- A humanoid robot's foot is moved by two push rods. This part takes their force into the foot's cradle, at the heel.
- Datum: the middle of the cradle; the part's axis runs across the foot.
- Cradle: 20 mm thick, with a 16 H7 bore right through.
- Rod joints: ball centres 48 mm to each side. Each ball has a neck 10 mm across that ends 8 mm from its centre, and an 8 mm hole for an M8 screw.
- Each rod's eye is 23 mm across and 7 wide, and tilts up to 25°.
- Load: up to 1.74 kN on each ball, square to the axis, in either direction, at every step.
- It must be possible to draw the part out for repair.
- Open to mopping water. 1,200 a year.

Each rod pulls on an overhang, so bending decides the diameter. The weakest section is 11 mm from the middle, where the 15.8 mm arm begins: 1.74 kN × 37 mm over 374 mm³ is 172 MPa. Annealed 303 yields at about 240 MPa, and it bears wet floors without plating. But the load reverses at every step. In reversed bending 303 endures about 240 MPa too, and the edge of the press fit roughly halves that to 120: in 303 the bar would be overloaded by about 40%, and would crack there in time. So it is made of 17-4PH stainless, bought already aged to H1025. That endures about 500 MPa, or 250 at the fit, and needs no plating here either.

The arm can't grow much. At 25° of tilt the eye's corner comes within 8.9 mm of the axis at the bar's end, and the arm's radius is 7.9.

The bar is 80 mm long, so both balls seat on its end faces. It is turned, drilled through and tapped M8 at both ends, 16 mm deep. The same threads take a puller.

The middle 20 mm is ground to 16.03 mm for a press fit. The arm slips through the bore first, and a 19 mm collar stops on the cradle's face, which sets both ball positions.

The model, in build123d:

```python
"""Heel bar, of 17-4PH stainless steel aged to H1025: 303 would crack at the edge of the press fit."""

import math
from build123d import *

def sin(degrees):
    return math.sin(math.radians(degrees))


def cos(degrees):
    return math.cos(math.radians(degrees))


PITCH = {2: 0.4, 2.5: 0.45, 3: 0.5, 4: 0.7, 5: 0.8, 6: 1, 8: 1.25}
LEAD = 0.5


def joined(bends):
    """The face inside a chain of (arrive, middle, leave) points: arcs with straight lines between them."""
    edges = []
    for (a, m, b), (c, _, _) in zip(bends, bends[1:] + bends[:1]):
        edges += [Edge.make_three_point_arc(a, m, b)] if (a - b).length > 1e-6 else []
        edges += [Edge.make_line(b, c)] if (b - c).length > 1e-6 else []
    face = Face(Wire(edges))
    return face if face.normal_at().Z > 0 else -face


def outline(corners):
    """A polygon; a corner (u, v, r) is rounded."""
    points, bends = [Vector(*c[:2]) for c in corners], []
    for k, p in enumerate(points):
        a, b, r = (points[k - 1] - p).normalized(), (points[(k + 1) % len(points)] - p).normalized(), (*corners[k], 0)[2]
        half = a.get_angle(b) / 2
        bends.append((p + a * (r * cos(half) / sin(half)), p + (a + b).normalized() * (r / sin(half) - r), p + b * (r * cos(half) / sin(half))) if r else (p, p, p))
    return joined(bends)


def turn(profile):
    """Revolves a profile of (radius, z) about Z; a third value is the corner's chamfer."""
    points, corners = [Vector(*c[:2]) for c in profile], []
    for k, p in enumerate(points):
        c = (*profile[k], 0)[2]
        corners += [p + (q - p).normalized() * c for q in (points[k - 1], points[(k + 1) % len(points)])] if c else [p]
    revolve(Plane.XZ * outline([(p.X, p.Y) for p in corners]), Axis.Z)


S6 = 0.017


def pulled_pin(steps, m, thread):
    """A pin with an outline of (radius, z), drilled through and tapped at both ends, so that it can be drawn."""
    lo, hi, core = steps[0][1], steps[-1][1], (m - PITCH[m]) / 2
    with BuildPart() as pin:
        turn([(m / 2, lo), *steps, (m / 2, hi), (m / 2, hi - thread), (core, hi - thread), (core, lo + thread), (m / 2, lo + thread)])
    return pin.part


ROD_X = 48
ROD_BALL = 8
HEEL_BAR = 8
CRADLE = 10
stock = 0.0

end, seat, arm, collar = ROD_X - ROD_BALL, HEEL_BAR + S6 + stock, HEEL_BAR - 0.1, HEEL_BAR + 1.5

result = pulled_pin([(arm, -end, LEAD), (arm, -CRADLE - 1), (seat, -CRADLE), (seat, CRADLE), (collar, CRADLE), (collar, CRADLE + 2), (arm, CRADLE + 4), (arm, end, LEAD)], 8, 16)
```
